A hand tool's display sits behind an opening of 30.6 × 11.5 mm in a flat plastic face, its glass 1.9 mm below the surface, and needs a clear cover against dust and fingertips. Around the opening the face is free for at least 2.8 mm before the nearest key, and it can be recessed to take the cover flush. The tool is used in workshops and classrooms, and 200,000 covers are needed a year.

Clear polycarbonate film, 0.25 mm thick, is enough, because the glass lies well behind it and the span is only 11.5 mm. It needs just a shallow recess in the face.

The film laps the opening by 1.4 mm on every side, which makes it 33.4 × 14.3 mm and stays clear of the keys. Adhesive goes on that border only, so the viewing area remains clear.

A steel-rule die cuts it from the roll. The corners have a 1 mm radius, which suits the bent rule and gives a fingernail no point to lift.

The model, in FreeCAD:

```python
"""Window film."""

import FreeCAD as App
import Part
from FreeCAD import Vector

WINDOW_L = 30.6
WINDOW_H = 11.5
FILM_T, FILM_LAP = 0.25, 1.4
DIE_R = 1
length = WINDOW_L + 2 * FILM_LAP
width = WINDOW_H + 2 * FILM_LAP
thickness = FILM_T
radius = DIE_R

film = Part.makeBox(length, width, thickness, Vector(-length / 2, -width / 2, 0))
corners = [e for e in film.Edges if abs(e.tangentAt(e.FirstParameter).z) > 0.9]

result = film.makeFillet(radius, corners)
Part.show(result)
```
